An open two-seat test car has a straight member low along each side, which carries floor, seats, crew and battery between two frame legs. Datum: the middle of the member's axis, x along it.

- Legs of 40 mm diameter cross the axis at x = ±403. They lean 49.6° to it, tops outward, and the member ends on their inner sides.
- Four cross-bearers, 50 wide, meet it from one side at x = -330, -70, 215 and 300. Their ends are saddles of 40 mm diameter. Each brings 1.8 kN down on a hard bump.
- A sleeve of 40.4 bore and 80 long slides over one end to x = 0. Through it the suspension puts in a couple of 550 N m, in the vertical plane along x, either way.
- Outdoors, in rain and dust.
- 2 a year.

The saddles and the sleeve settle the outside at 40 mm, so the wall is what I have to find. On simple supports 806 mm apart, the four bearers bend the middle with about 627 N m. The couple adds half of itself, 275. Together that is 900 N m.

A wall of 2.5 has a section modulus of 2.60 cm³ and would reach 347 MPa, right at the 355 yield of S355. A wall of 4 has 3.71 cm³ and sees 243, so I take 40 x 4 in S355, which also welds easily.

The tube is sawn from stock and stays straight. Each end is notched to its leaning leg. The notch touches the leg with the edge of the bore only, and leaves an open groove outside it for the weld. The tube has no holes, so the full section carries the load between its ends.

The part in CadQuery (millimetres):

```python
"""Sill. Its origin is where its axis crosses the first leg's, at x = -403 from the datum in its middle; z is up."""

import math
import cadquery as cq

TUBE_D, SILL_WALL = 40, 4
POST_X = 465
DECK_Z = 705
APEX_Z = 805
SILL_Z = 732
LEG_SPREAD = 85


def cut_line(angle, d, wall, host, steps=40):
    """An end cut seen square to both tubes, x running from the node into the tube. A notch touches its host with the bore's edge and leaves a groove for the weld."""
    reach, a = d / 2 + 1, math.radians(angle)
    waist = math.sqrt((host / 2) ** 2 - (d / 2 - wall) ** 2)
    heights = [reach * (2 * i / steps - 1) for i in range(steps + 1)]
    return [((u * math.cos(a) + math.hypot(waist, u)) / math.sin(a), u) for u in heights]


length = 2 * (POST_X - LEG_SPREAD * (APEX_Z - SILL_Z) / (APEX_Z - DECK_Z))
angle = 180 - math.degrees(math.atan2(APEX_Z - DECK_Z, LEG_SPREAD))

front = cut_line(angle, TUBE_D, SILL_WALL, TUBE_D)
rear = [(length - x, z) for x, z in reversed(front)]

# The sill's side view, with a notch for a leg at each end
side_view = (
    cq.Workplane("XZ")
    .moveTo(*front[0])
    .spline(front[1:], includeCurrent=True)
    .lineTo(*rear[0])
    .spline(rear[1:], includeCurrent=True)
    .close()
    .extrude(TUBE_D, both=True)
)

result = (
    cq.Workplane("YZ")
    .circle(TUBE_D / 2)
    .circle(TUBE_D / 2 - SILL_WALL)
    .extrude(length)
    .intersect(side_view)
)
```
